The top of a model-car servo's housing covers the gears, steadies their upper ends and fastens the servo to the chassis. All sizes in mm from the centre of the servo's base, z up: it stands on a 40.5×21 case at z=11.4, over an eight-sided 38.67×18.97 spigot 1.1 high, drawn down by four M2×16 screws on 35.8×16.3 whose heads bear at z=1.7; it holds a 13×3.5 bearing at x=10.6 from z=21.6 (430 N, 0.15 end float), a 0.6 O-ring on the 5.985 shaft above it, and two bushes 3.52×3.9 from z=21.45 at x=−0.4 (290 N) and −9.85. Gears up to 17.1 across reach z=21.3, the horn's spline starts at z=26.2, and the chassis takes M3 screws in 4.5 grommets on 49.5×10 at z=16.6, amid grit, for 5,000 servos a year.

Bearing and bushes must line up with seats in the case below, under hundreds of newtons. That calls for metal and seats cut in one clamping: 6061-T6, milled and anodised.

The gear room leaves walls of 1.0 mm at the sides and 0.9 mm at the ends. Its cut corners keep metal round the screws, which engage 6.3 mm of thread.

The ceiling stays at z = 21.7 round the bearing and bushes. Three pockets lighten it elsewhere, and leave a roof about 0.9 mm thick at its thinnest.

The bearing slides into its seat against a shoulder at z = 25.25, which sets the end float. A relief 0.1 mm deep keeps that shoulder off the inner ring. Above it a 7.0 mm gland leaves 0.51 mm for the 0.6 mm cord, a squeeze of 15 %.

The mounting tabs are 2.5 mm thick. Their grommet holes open toward the tips, and hollows blend their sides into the body.

The part in build123d (millimetres):

```python
"""Upper case."""

import math
from typing import NamedTuple
from build123d import *

BODY_L, BODY_W, BODY_H = 40.5, 21.0, 26.2
CORNER_R = 1.0
SEAM_HIGH = 11.4
SHOULDER = 24.4
SEAM_BREAK, EDGE_BREAK = 0.15, 0.3
CROWN_INSET, CROWN_NOSE_R, CROWN_END_R = 0.5, 2.0, 0.8  # the raised deck on top
RAMP_X, RAMP_ANGLE, RAMP_CREST_R = -15.4, 30, 2.0
TAB_SPAN, TAB_W, TAB_Z, TAB_T = 54.5, 18.0, 16.6, 2.5
TAB_TIP_R, TAB_ROOT_R = 0.6, 1.25
MOUNT_PITCH, MOUNT_D, MOUNT_SLOT = (49.5, 10.0), 4.5, 2.8  # standard-size servo pattern, for grommets and M3 screws
SCREW_PITCH = (35.8, 16.3)
SCREW_D = 2.0
SCREW_TAP_D, SCREW_THREAD, SCREW_DRILLED = 1.6, 7.0, 8.2
ROOM_L, ROOM_W, ROOM_CUT, ROOM_R = 38.7, 19.0, 5.55, 2.2  # the eight-sided gear room, which fits over the spigot of the case below
LIP_WALL = 0.85
LEAD_IN = 0.3
CEILING_Z, VAULT_Z = 21.7, 25.3
VAULT_X, VAULT_Y = (-12.0, 4.8), 2.9  # two pockets in the ceiling, either side of the pin bushes
EAVES_X, EAVES_W, EAVES_Z = (-18.5, -13.0), 10.0, 23.5  # a third under the ramp


class Gear(NamedTuple):
    module: float
    teeth: int
    shift: float
    backlash: float = 0.01
    pressure_angle: float = 20

    @property
    def pitch_d(self):
        return self.module * self.teeth

    @property
    def tip_d(self):
        return self.pitch_d + 2 * self.module * (1 + self.shift)

    @property
    def root_d(self):
        return self.pitch_d - 2 * self.module * (1.25 - self.shift)


SHIFT = 0.4
FINE_PINION, FINE_WHEEL = Gear(0.3, 11, SHIFT), Gear(0.3, 52, -SHIFT)  # first and second mesh; 0.3 is the finest hob
THIRD_PINION, FINAL_WHEEL = Gear(0.5, 11, SHIFT), Gear(0.5, 33, -SHIFT)
OUTPUT_X = 10.6
CENTRE_X = OUTPUT_X - (THIRD_PINION.pitch_d + FINAL_WHEEL.pitch_d) / 2
MOTOR_X = CENTRE_X - (FINE_PINION.pitch_d + FINE_WHEEL.pitch_d) / 2  # the second pin stands over the motor
BUSH_D = 3.5
BUSH_L = 3.9
BUSH_Z = 21.45


class Bearing(NamedTuple):
    bore: float
    outside: float
    width: float
    inner_land: float
    outer_land: float


UPPER_BEARING, UPPER_BEARING_Z = Bearing(6, 13, 3.5, 8.0, 11.0), 21.6  # ISO 618/6: an open 686, narrower than the shielded one
END_FLOAT = 0.15
RELIEF_D, RELIEF_H = 10.6, 0.1  # keeps the seat's shoulder off the inner ring
GLAND_D = 7.0
GLAND_Z = 25.85
GLAND_BREAK = 0.1
SHAFT_HOLE = 6.2
BASE = (Align.CENTER, Align.CENTER, Align.MIN)
UPPER_SEAT_Z = UPPER_BEARING_Z + UPPER_BEARING.width + END_FLOAT


def level(z):
    return Plane.XY.offset(z)


def corners(pitch):
    return [(sx * pitch[0] / 2, sy * pitch[1] / 2) for sx, sy in ((1, 1), (-1, 1), (-1, -1), (1, -1))]


def lead_in(d, x, z, way, size=LEAD_IN):
    """The chamfer at the mouth of a bore on the centre plane; way is 1 if the bore runs up from z, -1 if down."""
    with BuildPart() as cone:
        with Locations(Plane((x, 0, z), z_dir=(0, 0, way))):
            Cone(d / 2 + size, d / 2 - size, 2 * size, align=BASE)
    return cone.part


def body_outline():
    with BuildSketch() as outline:
        RectangleRounded(BODY_L, BODY_W, CORNER_R)
    return outline.sketch


def room_outline(inset=0.0, relief=0.0):
    """Eight-sided, so that metal stays round the four case screws."""
    x, y = ROOM_L / 2 - inset, ROOM_W / 2 - inset
    with BuildSketch() as outline:
        Rectangle(2 * x, 2 * y)
        chamfer(outline.vertices(), ROOM_CUT + relief - inset * (2 - math.sqrt(2)))
        fillet(outline.vertices(), ROOM_R)
    return outline.sketch


def crown_outline():
    with BuildSketch() as outline:
        with Locations((RAMP_X, 0)):
            Rectangle(BODY_L / 2 - CROWN_INSET - RAMP_X, BODY_W - 2 * CROWN_INSET, align=(Align.MIN, Align.CENTER))
        fillet(outline.vertices().group_by(Axis.X)[0], CROWN_NOSE_R)
        fillet(outline.vertices().group_by(Axis.X)[-1], CROWN_END_R)
    return outline.sketch


def tab_outline():
    with BuildSketch() as outline:
        RectangleRounded(TAB_SPAN, TAB_W, TAB_TIP_R)
        with Locations(*corners(MOUNT_PITCH)):
            Circle(MOUNT_D / 2, mode=Mode.SUBTRACT)
        with Locations(*corners((TAB_SPAN, MOUNT_PITCH[1]))):
            Rectangle(TAB_SPAN - MOUNT_PITCH[0], MOUNT_SLOT, mode=Mode.SUBTRACT)
    return outline.sketch


def tab_root_outline():
    """The hollow blends from the sides of the tabs into the body's round corners."""
    x, y = BODY_L / 2 - CORNER_R, BODY_W / 2 - CORNER_R
    rise = TAB_W / 2 + TAB_ROOT_R - y
    run = math.sqrt((CORNER_R + TAB_ROOT_R) ** 2 - rise ** 2)
    with BuildSketch() as outline:
        Rectangle(2 * (x + run), 2 * (y + rise * CORNER_R / (CORNER_R + TAB_ROOT_R)))
        with Locations(*corners((2 * (x + run), 2 * (y + rise)))):
            Circle(TAB_ROOT_R, mode=Mode.SUBTRACT)
    return outline.sketch


def vault_outline():
    with BuildSketch() as outline:
        with Locations(*[(sum(VAULT_X) / 2, side * (VAULT_Y + ROOM_W / 2 - LIP_WALL) / 2) for side in (-1, 1)]):
            RectangleRounded(VAULT_X[1] - VAULT_X[0], ROOM_W / 2 - LIP_WALL - VAULT_Y, ROOM_R)
    return outline.sketch


def eaves_outline():
    with BuildSketch() as outline:
        with Locations((sum(EAVES_X) / 2, 0)):
            RectangleRounded(EAVES_X[1] - EAVES_X[0], EAVES_W, ROOM_R)
    return outline.sketch


rise = BODY_H - SHOULDER
run = rise / math.tan(math.radians(RAMP_ANGLE))
with BuildPart() as crown:
    extrude(level(SHOULDER) * crown_outline(), rise)
    chamfer(crown.edges().group_by(Axis.Z)[-1], EDGE_BREAK)
    with BuildSketch(Plane.XZ) as side:
        Polygon((RAMP_X, SHOULDER), (BODY_L / 2, SHOULDER), (BODY_L / 2, BODY_H), (RAMP_X + run, BODY_H), align=None)
        fillet(side.vertices().group_by(Axis.Y)[-1].sort_by(Axis.X)[0], RAMP_CREST_R)
    extrude(amount=BODY_W / 2, both=True, mode=Mode.INTERSECT)
with BuildPart() as tabs:
    extrude(level(TAB_Z) * tab_outline(), TAB_T)
    chamfer(tabs.edges().group_by(Axis.Z)[0] + tabs.edges().group_by(Axis.Z)[-1], SEAM_BREAK)
    extrude(level(TAB_Z) * tab_root_outline(), TAB_T)
with BuildPart() as case:
    extrude(level(SEAM_HIGH) * body_outline(), SHOULDER - SEAM_HIGH)
    chamfer(case.edges().group_by(Axis.Z)[0], SEAM_BREAK)
    chamfer(case.edges().group_by(Axis.Z)[-1], EDGE_BREAK)
    add([crown.part, tabs.part])
    # gear room and lightening pockets
    extrude(level(SEAM_HIGH) * room_outline(), CEILING_Z - SEAM_HIGH, mode=Mode.SUBTRACT)
    extrude(level(CEILING_Z) * vault_outline(), VAULT_Z - CEILING_Z, mode=Mode.SUBTRACT)
    extrude(level(CEILING_Z) * eaves_outline(), EAVES_Z - CEILING_Z, mode=Mode.SUBTRACT)
    # bearing seat, O-ring gland and shaft hole
    for d, top in ((UPPER_BEARING.outside, UPPER_SEAT_Z), (RELIEF_D, UPPER_SEAT_Z + RELIEF_H), (GLAND_D, GLAND_Z), (SHAFT_HOLE, BODY_H)):
        with Locations((OUTPUT_X, 0, CEILING_Z)):
            Cylinder(d / 2, top - CEILING_Z, align=BASE, mode=Mode.SUBTRACT)
    add([lead_in(UPPER_BEARING.outside, OUTPUT_X, CEILING_Z, 1), lead_in(GLAND_D, OUTPUT_X, UPPER_SEAT_Z + RELIEF_H, 1, GLAND_BREAK)], mode=Mode.SUBTRACT)
    # bush seats
    with Locations((CENTRE_X, 0, CEILING_Z), (MOTOR_X, 0, CEILING_Z)):
        Cylinder(BUSH_D / 2, BUSH_Z + BUSH_L - CEILING_Z, align=BASE, mode=Mode.SUBTRACT)
    add([lead_in(BUSH_D, x, CEILING_Z, 1) for x in (CENTRE_X, MOTOR_X)], mode=Mode.SUBTRACT)
    with Locations(level(SEAM_HIGH)):
        with Locations(*corners(SCREW_PITCH)):
            Cylinder(SCREW_D / 2, SCREW_THREAD, align=BASE, mode=Mode.SUBTRACT)
            Cylinder(SCREW_TAP_D / 2, SCREW_DRILLED, align=BASE, mode=Mode.SUBTRACT)

result = case.part
```
